- Links a steering servo's fixed post to the car's upper-arm turnbuckle, and stops the post from turning.
- Datum: the hinge axis where it crosses the post's centreline.
- Post: a flat tab 3.4 mm thick and 5.3 mm wide, its top 2.4 mm above the datum.
- Hinge: a hardened sleeve, 2.99 mm outside. It must stay fixed in this part and turn in the tab.
- Turnbuckle: M3 rod, screwed in end-on.
- Servo housing: flat top 3.0 mm below the datum, reaching up to 10.7 mm from the post's centreline.
- Motion: 8° down to 20° up, with the housing turning underneath to any angle.
- Load: 0.235 N·m about the post.
- Two are packed with each servo, one as a spare: 4,000 a year. Tooling money is short.

At 4,000 a year a single small mould pays, and PA6-GF30 is stiff enough. Two cheeks 2.2 mm thick, centred 5.8 mm apart, turn 0.235 N·m into 41 N at each eye, or about 6 MPa of bearing pressure.

The slot is 3.6 mm wide, 0.2 mm over the tab, so the hinge swings freely and the sleeve takes the torque instead of the cheeks.

A straight shank would hit the housing when tilted 8° down. This one is cranked up 1.5 mm, which leaves about 0.4 mm. The eyes are 5.2 mm high, for the same gap directly over the housing.

The shank is 6 mm round with two flats, and ends 15.5 mm from the hinge. A 2.6 mm pilot, 7.5 mm deep, lets the M3 rod form its own thread.

The hinge holes are drilled and reamed to 2.97 mm after moulding. That gives the tight fit on the sleeve and keeps weld lines out of the eyes.

The part in CadQuery (millimetres):

```python
"""Fork. The hinge is the y axis; the shank, round with two flats, points along x."""

import math
import cadquery as cq

TAB_T = 3.4
HINGE_D = 3.0
FORK_PLAY = 0.2  # the moulded cheeks swing clear of the tab's flats, and the sleeve carries the steering torque
FORK_W, FORK_H, FORK_L, FORK_GAP, FORK_THROAT = 8.0, 5.2, 15.5, TAB_T + FORK_PLAY, 5.0
FORK_SHOULDER, FORK_NECK, FORK_RISE = 5.4, 7.7, 1.5
FORK_SHANK_D, FORK_BLEND, FORK_BEVEL, THROAT_CHAMFER = 6.0, 2.0, 0.4, 0.8
FORK_PILOT_D, FORK_PILOT_L = 2.6, 7.5  # the M3 turnbuckle forms its own thread
FORK_HOLE = HINGE_D - 0.03

knee = (FORK_SHOULDER, FORK_RISE)
flat, gap = math.sqrt(FORK_SHANK_D**2 - FORK_H**2) / 2, FORK_GAP / 2

shank = (
    cq.Workplane("YZ", origin=(FORK_THROAT, 0, FORK_RISE))
    .circle(FORK_SHANK_D / 2)
    .extrude(FORK_L - FORK_THROAT)
    .faces(">X")
    .chamfer(FORK_BEVEL)
)

# the cheeks, blended into the shank's flats
half = [(-FORK_H, FORK_W / 2), (FORK_SHOULDER, FORK_W / 2), (FORK_NECK, flat), (FORK_NECK + FORK_BLEND, flat)]
cheeks = (
    cq.Workplane("XY", origin=(0, 0, -FORK_H))
    .polyline([*half, *[(x, -y) for x, y in reversed(half)]])
    .close()
    .extrude(2 * FORK_H)
    .edges("|Z")
    .edges(cq.selectors.BoxSelector((FORK_SHOULDER - 0.1, -FORK_W, -1), (FORK_NECK + 0.1, FORK_W, 1)))
    .fillet(FORK_BLEND)
)

# cranked from the eyes up to the shank
crank = (
    cq.Workplane("XZ")
    .center(knee[0] / 2, knee[1] / 2)
    .slot2D(math.hypot(*knee) + FORK_H, FORK_H, math.degrees(math.atan2(knee[1], knee[0])))
    .extrude(FORK_W, both=True)
)
straight = (
    cq.Workplane("XZ")
    .center(FORK_L, FORK_RISE)
    .slot2D(2 * (FORK_L - FORK_SHOULDER) + FORK_H, FORK_H)
    .extrude(FORK_W, both=True)
)

throat = (
    cq.Workplane("XY")
    .polyline([
        (-FORK_H, -gap),
        (FORK_THROAT - THROAT_CHAMFER, -gap),
        (FORK_THROAT, THROAT_CHAMFER - gap),
        (FORK_THROAT, gap - THROAT_CHAMFER),
        (FORK_THROAT - THROAT_CHAMFER, gap),
        (-FORK_H, gap),
    ])
    .close()
    .extrude(FORK_H, both=True)
)
hinge = cq.Workplane("XZ").circle(FORK_HOLE / 2).extrude(FORK_W, both=True)
pilot = cq.Workplane("YZ", origin=(FORK_L, 0, FORK_RISE)).circle(FORK_PILOT_D / 2).extrude(-FORK_PILOT_L)

result = (
    shank.union(cheeks)
    .intersect(crank.union(straight))
    .cut(throat)
    .cut(hinge)
    .cut(pilot)
    .clean()
)
```
